This piece closes the belly of a floor robot in front of its right drive wheel, and holds the wheel's swinging arm in place from below. Sizes in mm from the floor under the body's centre, x right, y back.

- Opening in the belly: x 66 to the rim at a radius of 143.8, y -66 to -37.5; inboard of x 90.5 it runs back to y -21. The belly's edge stands outside these lines by about 0.17 at z 10, 0.08 at z 18 and 0.02 beyond a radius of 141.
- The belly is 10 high out to a radius of 126, then rises to 18 at 136.5. Round the side brush at (87, -86.5) it dishes upward within a radius of 41.5.
- The arm turns about y -44.5, z 36, on a 27.6 sleeve at x 87.5 to 90 and a 6 pin at x 127 to 129.5. The upper bearing halves end at z 29; each is a slot that is open below, the pin's 6.4 wide and 7.1 at its mouth.
- The arm's drop must end when its underside, 14.5 from the axis, slopes at 36°. It then presses with 0.18 N m.
- The body has bosses for 2.6 screws at (81.4, -60.2), (72.8, -27.6) and (129.4, -52.3), which end at z 19.5, 14.1 and 22.
- It must come off for repair; 60,000 a year.

The cover is part of the belly first, so its skin, 2.5 mm thick measured upright and 2.0 square to the bevel, follows flat, bevel and brush dish without a step that could catch on a sill. ABS is stiff enough, and moulding forms skin and bearings together.

Two ribs rise from the skin as the lower bearing halves, cut to 28 and 6.4 mm, which leaves 0.2 mm of play a side. The arm can therefore be laid in from below and is caught when the cover goes on.

Two more ribs, 1.6 mm thick, end the drop. Their tops slope at 36°, so the arm's underside lands flat on them and not on an edge. They touch it about 14.5 mm along the arm from its axis: 180 / 14.5 = 12 N, shared by two ribs.

The cut that slopes these ribs also shaves the skin where it rises to the bevel. At the back edge near x 124 it would leave 0.2 mm, too thin to mould. The skin is therefore notched there, from x 122.3 to 124.3 and from y -40.4 to the back edge; what stays is at least 1.5 mm thick, measured upright.

Three screws in counterbored bosses hold the cover. Their heads lie inside the skin, clear of the floor. A gap to the belly around it, about 0.3 mm at the flat, 0.2 at z 18 and 0.1 at the rim, takes up the scatter of the two mouldings.

CAD program (build123d, mm):

```python
"""Right wheel cover."""

import math
from functools import cache
from build123d import *

WALL = 2.5
DRAFT = 0.6
SEAM = 0.25
PLAY = 0.2
LARGE_CLEAR = 2.9
LARGE_SEAT = 5.6
SIDES = (-1, 1)
RIM_R = 150.6
FRONT_R = 143.8
FLAT_R, NOSE_R, LEDGE_R = 126, 91, 136.5
BELLY, LEDGE_Z, RIM_Z, DECK = 10, 18, 24, 29  # heights of the belly, front ledge, rear rim and shell joint
FLOOR = BELLY + WALL
WAIST = [(FLAT_R, 4), (160, 13.8)]  # where the rear rim begins
PAD_Z = 11.2
APRON_W, APRON_BACK, APRON_FRONT, APRON_STEP = 53, -91.4, -116.5, 0.5  # the flat that carries the pads
FINE = 0.5
COARSE = 0.6
PINION = 12
WHEEL = 48
AXLE_TEETH = 48
STAGE = FINE * (PINION + WHEEL) / 2
ARM_L = 2 * STAGE + COARSE * (PINION + AXLE_TEETH) / 2
CASE_R = 14.5
LID_H = 15
CASE_WALL = 1.7
TYRE_D = 65
AXLE_Z, ARM_X, ARM_R = TYRE_D / 2, 108.7, 16.9
PIVOT_Y, PIVOT_Z, DROP = -44.5, 36, 29
ARM_TILT = math.degrees(math.asin((PIVOT_Z - AXLE_Z) / ARM_L))
SLEEVE_D = 28
TRUNNION_D = 6
WELL_IN = 90.5
WELL_OUT = 127
WELL_FRONT = -37.5
COVER_IN, COVER_FRONT, COVER_BACK = 66, -66, -21
COVER_SCREWS = [(81.4, -60.2, 17.8), (72.8, -27.6, 12.4), (129.4, -52.3, 20.3)]  # x, y, seat
CASTER_AT = (0, -105.3)
CASTER_RIM = 48
MOUND_RAMP = [(-132, LEDGE_Z), (-122.5, BELLY)]  # the front of the well's rim, on which the nose slides up a step
BRUSH_AT = (87, -86.5)
DISH_R, DISH_Z, RING_D = 41.5, 16, 30


def sin(degrees):
    return math.sin(math.radians(degrees))


def cos(degrees):
    return math.cos(math.radians(degrees))


def lean(height, angle=DRAFT):
    """How far a drafted wall moves over that height."""
    return height * math.tan(math.radians(angle))


def on_rim(r, angle, centre=(0, 0)):
    """The point at that angle from the nose."""
    return centre[0] + r * sin(angle), centre[1] - r * cos(angle)


def outline(*corners):
    """A polygon; a corner's third number is its radius."""
    with BuildSketch() as sketch:
        Polygon(*[c[:2] for c in corners], align=None)
        for x, y, r in (c for c in corners if len(c) == 3):
            fillet(sketch.vertices().sort_by_distance((x, y, 0))[0], r)
    return sketch.sketch


def symmetric(*right):
    return outline(*right, *[(-c[0], *c[1:]) for c in reversed(right)])


def rect(x0, x1, y0, y1, r=0):
    with BuildSketch() as sketch:
        with Locations(((x0 + x1) / 2, (y0 + y1) / 2)):
            RectangleRounded(abs(x1 - x0), abs(y1 - y0), r) if r else Rectangle(abs(x1 - x0), abs(y1 - y0))
    return sketch.sketch


def patch(width, length, *places, r=0):
    return Sketch([rect(x - width / 2, x + width / 2, y - length / 2, y + length / 2, r).face() for x, y, *_ in places or [(0, 0)]])


def disc(d, *places):
    with BuildSketch() as sketch:
        with Locations(*[p[:2] for p in places or [(0, 0)]]):
            Circle(d / 2)
    return sketch.sketch


def grown(sketch, by, corners=Kind.INTERSECTION):
    with BuildSketch() as result:
        add(sketch)
        offset(amount=by, kind=corners)
    return result.sketch


ACROSS = Plane.YZ  # sketches in (y, z), extruded along x


def prism(sketch, z0, z1, angle=DRAFT, plane=Plane.XY):
    """The sketch extruded from z0 to z1, narrowing by the draft angle on the way."""
    way, solids = math.copysign(1, z1 - z0), []
    for face in sketch.faces():
        solid = extrude(Pos(0, 0, z0) * face, abs(z1 - z0), dir=(0, 0, way), mode=Mode.PRIVATE).solid()
        if angle:
            solid = solid.draft([f for f in solid.faces() if abs(f.normal_at().Z) < 0.5], Plane((0, 0, z0), z_dir=(0, 0, way)), angle)
        solids.append(plane.location * solid)
    return Part(solids)


def post(d, places, z0, z1):
    """Round posts that stand on z0 and are d across at their tips."""
    return prism(disc(d + 2 * lean(abs(z1 - z0)), *places), z0, z1)


def drilled(d, places, z0, z1):
    return prism(disc(d, *places), z0, z1, 0)


def turned(profile, at=(0, 0)):
    """A profile in (radius, z), revolved about the vertical through that point."""
    sketch = outline(*profile) if isinstance(profile, list) else profile
    return Part([Pos(*at) * Rot(0, 0, 90) * revolve(Plane.XZ * sketch, Axis.Z, mode=Mode.PRIVATE).solid()])


def build(*parts):
    add([s for p in parts for s in p.solids()])


def cut(*parts):
    add([s for p in parts for s in p.solids()], mode=Mode.SUBTRACT)


def less(part, *parts):
    return part.cut(*[s for p in parts for s in p.solids()])


def both(places):
    return [(s * p[0], *p[1:]) for s in SIDES for p in places]


def rear_half(back=0):
    return Pos(0, back) * symmetric(*WAIST, (160, 160))


def under_rear(lift):
    slope = (RIM_Z - BELLY) / (RIM_R - FLAT_R)
    return turned([(FLAT_R - 2 / slope, BELLY + lift - 2), (159, BELLY + lift + slope * (159 - FLAT_R)), (159, 0), (FLAT_R - 2 / slope, 0)])


@cache
def under_belly(lift):
    """All that lies under the belly's slopes, raised by lift: rear bevel, side bevel and ledge, nose cone, brush dishes."""
    low, ledge, rear = BELLY + lift, LEDGE_Z + lift, prism(rear_half(), -1, 40, 0)
    bevel = turned([(FLAT_R, low), (LEDGE_R, ledge), (159, ledge), (159, 0), (FLAT_R, 0)])
    nose = turned([(NOSE_R, low), (LEDGE_R, ledge), (LEDGE_R + 3, ledge), (LEDGE_R + 3, 1), (NOSE_R, 1)]) & prism(outline((0, 0), on_rim(220, 45), on_rim(220, -45)), 0, 40, 0)
    apron = rect(lift - APRON_W, APRON_W - lift, -160, APRON_BACK - lift, 8 - lift) & disc(2 * (LEDGE_R + 0.4 - lift))
    ramp = outline((APRON_FRONT + lift, PAD_Z + lift + APRON_STEP), (APRON_FRONT - 30 + lift, PAD_Z + lift + 11), (APRON_FRONT - 30 + lift, 0), (APRON_FRONT + lift, 0))
    apron = less(prism(apron, ledge + 0.5, PAD_Z + lift, 4), prism(ramp, -60, 60, 0, ACROSS))
    r = CASTER_RIM / 2 - lift / 2
    mound = turned([(0, low + 0.2), (r, low + 0.2), (r + 0.1, low + 1.7), (r + 4.5, ledge + 0.3), (0, ledge + 0.3)], CASTER_AT)
    mound = less(mound, prism(Pos(0, lift) * outline(*MOUND_RAMP, (-LEDGE_R, BELLY), (-LEDGE_R, LEDGE_Z)), -CASTER_RIM, CASTER_RIM, 0, ACROSS))
    with BuildSketch() as dish:
        with BuildLine():
            ThreePointArc((DISH_R, low - 0.2), (30, DISH_Z + lift - 1.7), (RING_D / 2 - 1, DISH_Z + lift))
            Polyline((RING_D / 2 - 1, DISH_Z + lift), (0, DISH_Z + lift), (0, 2), (DISH_R, 2), (DISH_R, low - 0.2))
        make_face()
    return [under_rear(lift) & rear, less(bevel, rear), less(nose, apron, mound), *[less(turned(dish.sketch, at), apron) for at in both([BRUSH_AT])]]


def skin(plan):
    """The piece of the belly's skin that lies within that outline."""
    return less(less(prism(plan, BELLY, DECK, 0), *under_belly(0)), less(prism(rect(-150, 150, -120, 0), FLOOR, DECK + 1, 0), *under_belly(WALL)))


def cover_outline():
    return outline((COVER_IN, COVER_FRONT, 7), (150, COVER_FRONT), (150, WELL_FRONT), (WELL_IN, WELL_FRONT), (WELL_IN, COVER_BACK), (COVER_IN, COVER_BACK, 7))


def screw_seats(seats):
    """Bosses with counterbores for large screws (x, y, seat) that go in from below."""
    build(*[less(post(LARGE_SEAT + 2.6, [(x, y)], BELLY, z + CASE_WALL), *under_belly(0)) & prism(disc(2 * FRONT_R - 0.6), 0, DECK, 0) for x, y, z in seats])
    cut(*[p for x, y, z in seats for p in (post(LARGE_SEAT, [(x, y)], BELLY - 1, z), drilled(LARGE_CLEAR, [(x, y)], z - 1, z + 3))])


@cache
def make_right_wheel_cover():
    x_in, x_out = WELL_IN - WALL - 0.1, WELL_OUT + 0.1
    slope = ARM_TILT + DROP + math.degrees(math.asin((ARM_R - CASE_R) / ARM_L))
    with BuildPart() as cover:
        build(skin(grown(cover_outline(), -SEAM / 2) & disc(2 * FRONT_R - 0.4)))
        cut(prism(disc(2 * (FRONT_R + 2)) - disc(2 * (FRONT_R - WALL - 0.6)), LEDGE_Z + WALL, DECK, 0))
        screw_seats(COVER_SCREWS)
        # Lower halves of the arm's saddles, and the ribs that end its drop
        for plan, top in ((rect(x_in - 0.4, x_in + 2, PIVOT_Y - 14.5, PIVOT_Y + 14.5), DECK - 0.2), (rect(x_out, x_out + 2.4, PIVOT_Y - 3, PIVOT_Y + 3), PIVOT_Z - 2.2),
                          (rect(x_out, x_out + 2.4, PIVOT_Y + 2, PIVOT_Y + 6.5), DECK - 0.2), (patch(1.6, 7, (ARM_X + 4, WELL_FRONT - 3.8), (ARM_X + 11, WELL_FRONT - 3.8)), 19)):
            build(less(prism(plan, BELLY + 1, top), *under_belly(1)))
        cut(prism(disc(SLEEVE_D, (PIVOT_Y, PIVOT_Z)), x_in - 2, x_in + 4, 0, ACROSS), prism(disc(TRUNNION_D + 2 * PLAY, (PIVOT_Y, PIVOT_Z)), x_out - 1, x_out + 4, 0, ACROSS),
            prism(Pos(PIVOT_Y, PIVOT_Z) * Rot(0, 0, -slope) * rect(5, 30, -CASE_R, 0), ARM_X - 0.5, ARM_X + LID_H + 0.5, 0, ACROSS))
        # A notch where that slope would leave the bevel's skin too thin to mould
        cut(prism(rect(122.3, ARM_X + LID_H + 0.6, -40.4, WELL_FRONT), BELLY, DECK))
    return cover.part


result = make_right_wheel_cover()
```
